Coil and iron must not touch inside the slots of a motor's stator. Design what lies between them.

All sizes are from the motor's axis. A slot lies between two poles 45° apart. Its flanks are 5 from each pole's centreline, the backs of the pole shoes are at 27.5 and the slot floor is at 36.2, both measured along the pole. Corners are R0.8. Each shoe ends 9.9 from its pole's centreline, and the mouth between two shoes must stay open for a winding needle.

The stack is 84 long. At each end a moulded frame lies on the stack and sends skirts 3 mm into the slot, which leave 0.55 to the iron. The winding runs at 48 V and up to 115 °C, and is varnished afterwards. Eight slots a motor make 160,000 a year.

This is a constant section, so it can be a long channel cut to length. I take PET film, formed hot into the channel: it insulates far beyond 48 V and bears the winding's heat.

The thickness is 0.5, which leaves the end frames' skirts 0.05 of play. The outside follows the slot's floor and flanks, with the same R0.8 corners, so it lies against the iron.

Two lips turn in behind the pole shoes, 3.6 long. They cover most of the iron that faces the coil's inner side, and also keep the channel from sliding towards the bore. They end 8.6 from the pole's centreline, 1.3 short of the shoe's edge, so the needle's way stays free.

The length is 83.6 in a stack of 84. The end frames can then sit flat on the stack, and their skirts overlap the channel at both ends.

The model, in CadQuery:

```python
"""Slot liner."""

from math import cos, radians, sin, tan
import cadquery as cq

STACK_L = 84
POLES = 8
BORE = 50
POLE_W, SHOE_BACK, SLOT_FLOOR, SLOT_MOUTH, SLOT_R = 10, 27.5, 36.2, 2.7, 0.8
LINER_T, LINER_LIP = 0.5, 3.6
LINER_L = STACK_L - 0.4


def turned(point, degrees):
    a = radians(degrees)
    return point[0] * cos(a) - point[1] * sin(a), point[0] * sin(a) + point[1] * cos(a)


def slot_corners(inset=0):
    """One winding slot, which lies about +x: from its mouth round to its mouth again. inset: the thickness of what lines it."""
    half = 180 / POLES
    shoe, flank, floor = SHOE_BACK + inset, POLE_W / 2 + inset, SLOT_FLOOR - inset
    mouth = shoe * tan(radians(half)) - SLOT_MOUTH / 2 / cos(radians(half))
    side = [
        (BORE / 2 - 2, -SLOT_MOUTH / 2),
        *(turned(p, -half) for p in ((shoe, mouth), (shoe, flank), (floor, flank))),
    ]
    return [*side, (floor / cos(radians(half)), 0), *((x, -y) for x, y in reversed(side))]


def liner_corners(inset=0):
    """A face of a slot liner, from lip to lip: the outer one, or the one that lies inset within it."""
    lip = turned((SHOE_BACK + inset, POLE_W / 2 + LINER_LIP), -180 / POLES)
    return [lip, *slot_corners(inset)[2:-2], (lip[0], -lip[1])]


def rounded(body, corners, radius):
    """The body with its upright edges at these corners rounded."""
    edges = [body.edges(cq.selectors.NearestToPointSelector((x, y, 0))).val() for x, y in corners]
    return body.newObject(edges).fillet(radius)


outer, inner = liner_corners(), liner_corners(LINER_T)

liner = (
    cq.Workplane("XY")
    .workplane(offset=-LINER_L / 2)
    .polyline([*outer, *reversed(inner)])
    .close()
    .extrude(LINER_L)
)
liner = rounded(liner, outer[1:-1], SLOT_R)
liner = rounded(liner, inner[1:-1], SLOT_R - LINER_T)

result = liner
```
